Please design one side of a two-sided lamp arm, the side that also guides the cable. The shoulder and elbow axes are parallel, 140 mm apart, each with a 5 mm post.

At the shoulder, a 24 mm fixed disc rubs on the outer face and a 26 mm spacer is fixed to the inner one. At the elbow, the head's 26 mm boss rubs on the inner face, and a 12 mm screw head bears on the outer. Beyond the boss the head runs on as a neck 12 mm wide, which swings past the cable. A 4 mm pin stands 1.5 mm out of that boss, 8 mm from the elbow axis along the head. It must stop the head 62 degrees from straight toward the cable side and 156 degrees the other way.

The cable is a flat twin, 1.6 x 0.8 mm. It has to pass through beside each pivot, clear of everything that turns there. A hand pushing the head puts 54 N on this side's share of the stop. The arm's weight tips the lamp, so keep it light. Make 100 a year.

Weight matters along the arm and rubbing area matters at its ends. So the strip is 12.5 mm wide and grows to 26 mm round bosses at the pivots, routed from 4 mm birch plywood. The pivot holes are 5.4 mm for the 5 mm posts.

The stop is a curved groove in the inner face, 8 mm from the elbow axis, 5 mm wide and 1.8 mm deep. The pin has 0.3 mm of room at its tip, and 2.2 mm of wood remains under the groove. The groove's ends set the two limits. There the pin presses with 54 / (1.5 x 4) = 9 MPa, which I accept for plywood and would test.

For the cable, a 10 mm lug stands out beside each boss, with a 2.4 mm hole 17.5 mm to the side of the pivot line. The hole's edge is then more than 3 mm outside the 26 mm boss that turns at the elbow. The head's neck comes closer: at the 62 degree stop its side is only 0.1 mm from the hole's edge, so that limit must not grow. R2 fillets join the lugs to the bosses.

CAD program (CadQuery, mm):

```python
"""Lug strip. The face toward the head is on top."""

import math
import cadquery as cq

PLY = 4  # set to the sheet as measured
CORNER_R = 1.2  # inside corners, for a 2 mm cutter
LEAD_IN = 0.4  # chamfer at the pivot holes' mouths, on the inner face
BOSS_D = 26
PIVOT_HOLE = 5.4  # runs on the 5 mm post
LEAD_HOLE = 2.4
ARM = 140
ARM_W = 12.5
LUG_D = 10
LUG_OUT = 17.5
LUG_SPREAD = 1
LUG_ROOT_R = 2
BEND_TO_LUG = 62  # from straight; 3 degrees further the neck would pinch the lead in the lug
BEND_FROM_LUG = 156  # just before the shade would meet the arm
STOP_AT = 8
STOP_D = 4
GROOVE_W, GROOVE_DEPTH = 5, 1.8
PIVOTS = [(0, 0), (ARM, 0)]
LUGS = [(-LUG_SPREAD, -LUG_OUT), (ARM + LUG_SPREAD, -LUG_OUT)]


def bore(part, spots, diameter):
    """Through holes with a lead-in, in the part being built."""
    return (
        part.faces(">Z")
        .workplane(origin=(0, 0, 0))
        .pushPoints(spots)
        .cskHole(diameter, diameter + 2 * LEAD_IN, 90)
    )


def strip_blank():
    discs = cq.Workplane("XY").pushPoints(PIVOTS).circle(BOSS_D / 2).extrude(PLY)
    lugs = cq.Workplane("XY").pushPoints(LUGS).circle(LUG_D / 2).extrude(PLY)
    return (
        cq.Workplane("XY")
        .center(ARM / 2, 0)
        .rect(ARM, ARM_W)
        .extrude(PLY)
        .union(discs)
        .edges("|Z")
        .filter(lambda e: abs(abs(e.Center().y) - ARM_W / 2) < 0.01)
        .fillet(CORNER_R)
        .union(lugs)
        .edges("|Z")
        .filter(lambda e: -BOSS_D / 2 <= e.Center().y <= -BOSS_D / 2 + 1)
        .fillet(LUG_ROOT_R)
    )


def stop_groove():
    """About the elbow; the pin meets its ends at the two limits of the bend."""
    overrun = 2 * math.asin((GROOVE_W - STOP_D) / 4 / STOP_AT)
    start = overrun - math.radians(BEND_TO_LUG)
    end = math.radians(BEND_FROM_LUG) - overrun
    middle = (start + end) / 2
    inner, outer = STOP_AT - GROOVE_W / 2, STOP_AT + GROOVE_W / 2

    def polar(r, angle):
        return (r * math.cos(angle), r * math.sin(angle))

    return (
        cq.Workplane("XY", origin=(ARM, 0, PLY))
        .moveTo(*polar(outer, start))
        .threePointArc(polar(outer, middle), polar(outer, end))
        .tangentArcPoint(polar(inner, end), relative=False)
        .threePointArc(polar(inner, middle), polar(inner, start))
        .tangentArcPoint(polar(outer, start), relative=False)
        .close()
        .extrude(-GROOVE_DEPTH)
    )


strip = strip_blank().cut(stop_groove())
strip = bore(strip, PIVOTS, PIVOT_HOLE)
strip = strip.pushPoints(LUGS).hole(LEAD_HOLE)

result = strip
```
